- End piece for a drone's landing skid, and the only thing that should touch the ground.
- The skid is a level carbon tube, 16 mm outside, cut square; its edge is sharp.
- A fitting further along the same tube reaches 10.4 mm from the tube's axis and has to stay off a flat floor.
- Landing: 118 N for the whole craft at 3 g, normally on four ends, at worst on one.
- It goes on by hand and must stay on when the skid drags through grass.
- Outdoors, sun and wet, −10 to 40 °C.
- 12,000 a year.

The part has to cushion, grip and stand weather, which is EPDM rubber's work. At this size it is compression moulded, with no runner to trim.

The bore is 15 mm for a 16 mm tube: the rubber stretches 7% and holds by its own squeeze over 23 mm of length. A small flare at the mouth, 16.7 mm wide, leads the tube in. The floor in front of the tube's sharp edge is 3 mm thick.

The outside is 26 mm at the closed end, so the tube's axis rides 13 mm up and the fitting clears a hard floor by 2.6 mm. At 3 g each of the four ends takes 118 / 4 = 30 N, which presses rubber of 4 MPa in by about 1.1 mm, and the fitting clears by about 1.5 mm. A 22 mm ring would clear by only 0.6 mm at rest and give about 0.7 mm in that landing, so it would fail by about 0.1 mm to keep the fitting off even a flat floor. With all 118 N on one end the rubber gives about 2 mm, and the fitting still clears by about 0.6 mm. On soft ground or in a much harder landing the fitting will touch. The craft stands 2 mm higher than on a 22 mm ring; the frame's designer is asked to raise its arms from 215 to 217 mm above the floor, so that the legs keep their length. From the wide ring the cap tapers to 19 mm at its mouth, so grass slides over it at the skid's front end. At the rear end the mouth faces forward and grass meets its 1.5 mm step; there the squeeze alone holds, wet, with about 0.08 MPa × 1,130 mm² × 0.3 = 27 N. A drag of half the craft's weight of 39 N pulls each of the four ends with 5 N, and at worst one rear end takes all 20 N; the cap withstands both. A 15.5 mm bore would press half as hard and hold only 0.04 × 1,130 × 0.3 = 14 N, 6 N too little for the worst case. On a wetted tube the cap still goes on by hand. The mould parts at the wide ring. The front edge is rounded by 1.5 mm.

CAD program (CadQuery, mm):

```python
"""Skid cap. The skid's end bears on z = 0."""

import cadquery as cq

SKID_D = 16
CAP_D, CAP_MOUTH_D, CAP_L, CAP_FLOOR, CAP_CROWN, CAP_SQUEEZE = 26, 19, 26, 3, 1, 1


def turned(profile):
    """The solid that (radius, z) points sweep about Z."""
    return cq.Workplane("XZ").polyline(profile).close().revolve(360, (0, 0, 0), (0, 1, 0))


def cap_bore():
    bore = (SKID_D - CAP_SQUEEZE) / 2
    return turned([(0, 0), (bore, 0), (bore, CAP_L - CAP_FLOOR - 0.8), (SKID_D / 2 + 0.35, CAP_L - CAP_FLOOR), (0, CAP_L - CAP_FLOOR)])


cap = (
    turned([(0, -CAP_FLOOR), (CAP_D / 2, -CAP_FLOOR), (CAP_D / 2, CAP_CROWN), (CAP_MOUTH_D / 2, CAP_L - CAP_FLOOR), (0, CAP_L - CAP_FLOOR)])
    .faces("<Z")
    .edges()
    .fillet(1.5)
    .cut(cap_bore())
)

result = cap
```
